This rim carries the tread of a driven wheel on a 250 kg mobile robot. It unscrews from the outside when the tread is worn. Depths are measured inward from the wheel's outer face.

- Hub: a spigot of 89.85 mm diameter, from 0 to 10 deep, then a flange of 120 mm diameter from 10 to 20.
- The flange has ten M5 threads on a 109 mm circle: eight evenly spaced from 0°, two more at 22.5° and 202.5°. Screw heads must not stand out of the face.
- The gear unit behind, 118 mm over its corners, reaches out to a depth of 40.
- A polyurethane tread is moulded on. The finished wheel is 150 mm in diameter and 42 wide, with at least 5 mm of tread everywhere.
- Load: about 950 N on the ground, 50 Nm peak torque. The tread must neither creep round nor walk off sideways.
- 200 a year.

The rim is a ring with one thin web, so it is turned from thick 6061 tube. A solid bar would lose its whole 90 mm core as chips.

The web is 10 mm thick and sits on the hub's spigot with 0.15 mm of play. Counterbores 6 deep sink the 5 mm screw heads and leave 4 mm under them. At 50 Nm each screw shares 50 / 0.0545 / 10 = 92 N. Behind the web the bore opens to 122 mm, which clears both the hub's flange and the gear unit, and leaves a 6 mm wall under the tread.

The tread's seat is 134 mm in diameter. A rib 14 wide and 2.5 high runs round its middle and stops the tread walking sideways. Twelve 10 mm notches across the rib stop it creeping: at peak torque each takes about 60 N. Over the rib 5.5 mm of tread remain.

The part in build123d (millimetres):

```python
"""Wheel rim. z runs outward along the axle, from the middle plane of the wheel's carrier: the outer face is at z = 65, so a depth d lies at z = 65 - d."""

import math
from functools import cache
from types import SimpleNamespace
from build123d import *

PITCH = {2: 0.4, 2.5: 0.45, 3: 0.5, 4: 0.7, 5: 0.8, 6: 1, 8: 1.25, 10: 1.5, 12: 1.75}
CLEAR = {2: 2.4, 2.5: 2.9, 3: 3.4, 4: 4.5, 5: 5.5, 6: 6.6, 8: 9, 10: 11, 12: 13.5}
WHEEL_D, WHEEL_W, WHEEL_FACE, TREAD = 150, 42, 325, 8
RIM_PCD = 109
RIM_EXTRA = 22.5
HUB_D = 90
RIM_WEB = 10
HUB_FLANGE = (120, 10)
RIM_RIB, RIM_NOTCHES = (14, 2.5), (12, 10)  # width and height of the rib that keys the tread; count and diameter of its notches
CARRIER_Y = 260


def polar(r, angle):
    return r * math.cos(math.radians(angle)), r * math.sin(math.radians(angle))


def circle_of(pcd, count, first=0):
    return [polar(pcd / 2, first + 360 * k / count) for k in range(count)]


def broken(profile):
    """A profile of (r, z) points, in which (r, z, c) is a corner with a chamfer c."""
    points = []
    for before, corner, after in zip([profile[-1], *profile], profile, [*profile[1:], profile[0]]):
        here = Vector(*corner[:2])
        cuts = [here + (Vector(*other[:2]) - here).normalized() * corner[2] for other in (before, after)] if len(corner) > 2 else [here]
        points += [(p.X, p.Y) for p in cuts]
    return points


def half_section(profile, plane=Plane.XZ, coves=None):
    """The sketch that a round piece is revolved from. coves: {r: R} leads to the point at r by a hollow arc."""
    points = broken(profile)
    with BuildSketch(plane) as sketch:
        with BuildLine():
            for start, end in zip(points, [*points[1:], points[0]]):
                if coves and end[0] in coves and start[0] < end[0]:
                    RadiusArc(start, end, -coves[end[0]])
                elif math.dist(start, end) > 1e-6:
                    Line(start, end)
        make_face()
    return sketch.sketch


def turned(profile, at=Plane.XY):
    """A profile revolved about the z axis of a plane."""
    with BuildPart() as part:
        revolve(half_section(profile, Plane(at.origin, at.x_dir, -at.y_dir)), Axis(at.origin, at.z_dir))
    return part.part


def drilled(profile, *groups):
    """A turned piece with its holes."""
    with BuildPart() as part:
        revolve(half_section(profile), Axis.Z)
        if groups:
            add(cutters(*groups), mode=Mode.SUBTRACT)
    return part.part


class Holes(SimpleNamespace):
    """Equal holes that go down into a plane. tap: depth of the thread; sink: a counterbore (d, depth); flat: they have a flat floor."""

    def __init__(self, plane, spots, d, depth, tap=0, ream=False, sink=None, countersink=0, flat=False, pitch=None):
        plane = plane if isinstance(plane, Plane) else Plane.XY.offset(plane)
        super().__init__(plane=plane, spots=spots, d=d, depth=depth, tap=tap, ream=ream, sink=sink, countersink=countersink, flat=flat, pitch=pitch or PITCH.get(d, 0))

    def places(self, z=0):
        return [self.plane.location * Pos(*spot, z) for spot in self.spots]

    def threads(self):
        ends = zip(self.places(), self.places(-self.tap))
        return [{"male": False, "d": self.d, "pitch": self.pitch, "from": list(a.position), "to": list(b.position)} for a, b in ends if self.tap]


def cutters(*groups):
    """The solids that groups of holes take away."""
    tools = []
    for h in groups:
        r = h.d / 2
        core = r - h.pitch / 2 if h.tap else r
        mouth = [(h.sink[0] / 2, 0), (h.sink[0] / 2, -h.sink[1]), (r, -h.sink[1])] if h.sink else [(h.countersink / 2, 0), (r, r - h.countersink / 2)] if h.countersink else [(r, 0)]
        thread = [(r, -h.tap), (core, -h.tap)] if h.tap else []
        floor = [(core, -h.depth)] * (h.tap < h.depth) + [(0, -h.depth - core * math.tan(math.radians(20)) * (not h.flat))]
        one = turned([(0, 0), *mouth, *thread, *floor])
        tools += [place * one for place in h.places()]
    return tools


WHEEL_OUT = WHEEL_FACE - CARRIER_Y
RIM_SPOTS = circle_of(RIM_PCD, 8) + circle_of(RIM_PCD, 2, RIM_EXTRA)


def wheel_rim_profile():
    r, bore, back = WHEEL_D / 2 - TREAD, HUB_FLANGE[0] / 2 + 1, WHEEL_OUT - WHEEL_W
    high, land = RIM_RIB[1], (WHEEL_W - RIM_RIB[0]) / 2
    rib = [(r, WHEEL_OUT - land), (r + high, WHEEL_OUT - land, 0.5), (r + high, back + land, 0.5), (r, back + land)]
    return [(HUB_D / 2, WHEEL_OUT, 0.8), (r, WHEEL_OUT), *rib, (r, back), (bore, back, 0.8), (bore, WHEEL_OUT - RIM_WEB), (HUB_D / 2, WHEEL_OUT - RIM_WEB, 0.8)]


def wheel_rim_holes():
    return [Holes(WHEEL_OUT, RIM_SPOTS, CLEAR[5], RIM_WEB, sink=(10, 6))]


def rim_notches():
    count, d = RIM_NOTCHES
    return Holes(WHEEL_OUT, circle_of(WHEEL_D - 2 * TREAD + d + 0.6, count), d, (WHEEL_W + RIM_RIB[0]) / 2 + 1, flat=True)


@cache
def make_wheel_rim():
    """Its rib keeps the tread from walking off, and the rib's notches keep it from creeping round."""
    return drilled(wheel_rim_profile(), *wheel_rim_holes(), rim_notches())


result = make_wheel_rim()
```
